A thumb, perhaps gloved, draws back a spring bolt hidden under the skin of a survey drone, pushing with up to 20 N. What it pushes is the piece to design. The bolt is a 5 mm steel rod with an M2 cross thread, and the datum is where that thread meets the rod's axis. The skin's outer face lies 9 mm above, at the two wing latches only about 8. It has a slot 4.8 mm wide, from 6.8 mm behind the datum to 3.3 ahead, and round it a flat 9.5 mm wide, from 13 behind to 6 ahead. Under the skin the bolt runs in a case, whose top lies 4 mm above the datum and has a slot of its own, 4.4 mm wide, from 6.5 mm behind to 3 ahead. The bolt moves back 3.5 mm, and the piece stops it at both ends of the case's slot. The slot should be covered when the bolt is home, with room for thin foam between piece and skin. Six latches an aircraft and 100 aircraft make 600 a year.

Neck, cover and grip are one PA12 print, dyed red so that the crew finds it.

The neck, 4 × 6 mm, passes both slots and ends in a hollow that fits the round bolt. In the case's slot, 9.5 mm long, its 6 mm leave just the 3.5 mm of travel. An M2 screw from the top draws it down, its head sunk out of the thumb's way. The thumb's 20 N, about 10 mm above the bolt, bends the neck with 8.5 MPa. Printed on its side, the piece has its layers running along the neck, so this load doesn't peel them apart.

The top is 8.5 mm wide and 14.5 long, reaching past the slot all round when the bolt is home. It floats 0.7 mm above the skin, on the wings about 1.6, which leaves room for the foam. A rib 2.5 mm high at the front gives the thumb a steep face to push back on, and its chamfered top edges suit a bare hand; the lower rim behind it is left square.

The model, in FreeCAD:

```python
"""Latch knob."""

import FreeCAD as App
import Part
from FreeCAD import Vector

BOLT_D = 5
LATCH_DEPTH = 9
NECK_WIDE, NECK_LONG, KNOB_SCREW_Z, KNOB_ENDS, KNOB_WIDE = 4, 6, 10.5, (-9, 5.5), 8.5  # the knob covers its slot when the bolt is home
KNOB_TOP = 12.5
THUMB_RIB = 2.5
KNOB_GAP = 0.7


def block(xs, ys, zs):
    """A box between limits; a single number stands for that width about 0."""
    limits = [sorted(v) if isinstance(v, tuple) else (-v / 2, v / 2) for v in (xs, ys, zs)]
    return Part.makeBox(*(high - low for low, high in limits), Vector(*(low for low, high in limits)))


def barrel(d, ends, axis="z"):
    """A cylinder along an axis between two ends."""
    direction = {"x": Vector(1, 0, 0), "y": Vector(0, 1, 0), "z": Vector(0, 0, 1)}[axis]
    return Part.makeCylinder(d / 2, ends[1] - ends[0], direction * ends[0], direction)


def slab(xs, ys, zs, radius):
    """A block whose corners are round, seen along z."""
    body = block(xs, ys, zs)
    corners = [e for e in body.Edges if abs(e.Vertexes[0].Z - e.Vertexes[-1].Z) > 1e-6]
    return body.makeFillet(radius, corners)


def prism(points, xs):
    """A polygon in y and z, drawn out along x."""
    corners = [Vector(xs[0], y, z) for y, z in points]
    outline = Part.makePolygon(corners + corners[:1])
    return Part.Face(outline).extrude(Vector(xs[1] - xs[0], 0, 0))


knob = slab(KNOB_WIDE, KNOB_ENDS, (LATCH_DEPTH + KNOB_GAP, KNOB_TOP + THUMB_RIB), 2.5)
knob = knob.makeChamfer(0.4, [e for e in knob.Edges if e.CenterOfMass.z > KNOB_TOP + THUMB_RIB - 1e-4])
knob = knob.cut(prism([(KNOB_ENDS[0], KNOB_TOP), (1, KNOB_TOP), (1 + THUMB_RIB, KNOB_TOP + THUMB_RIB), (KNOB_ENDS[0], KNOB_TOP + THUMB_RIB)], (-KNOB_WIDE, KNOB_WIDE)))
knob = knob.fuse(block(NECK_WIDE, NECK_LONG, (1.9, LATCH_DEPTH + 1))).removeSplitter()
knob = knob.cut(barrel(BOLT_D, (-NECK_LONG, NECK_LONG), "y"))
knob = knob.cut(barrel(2.2, (0, KNOB_SCREW_Z)))
knob = knob.cut(barrel(4.2, (KNOB_SCREW_Z, KNOB_TOP + THUMB_RIB)))

result = knob.removeSplitter()
Part.show(result)
```
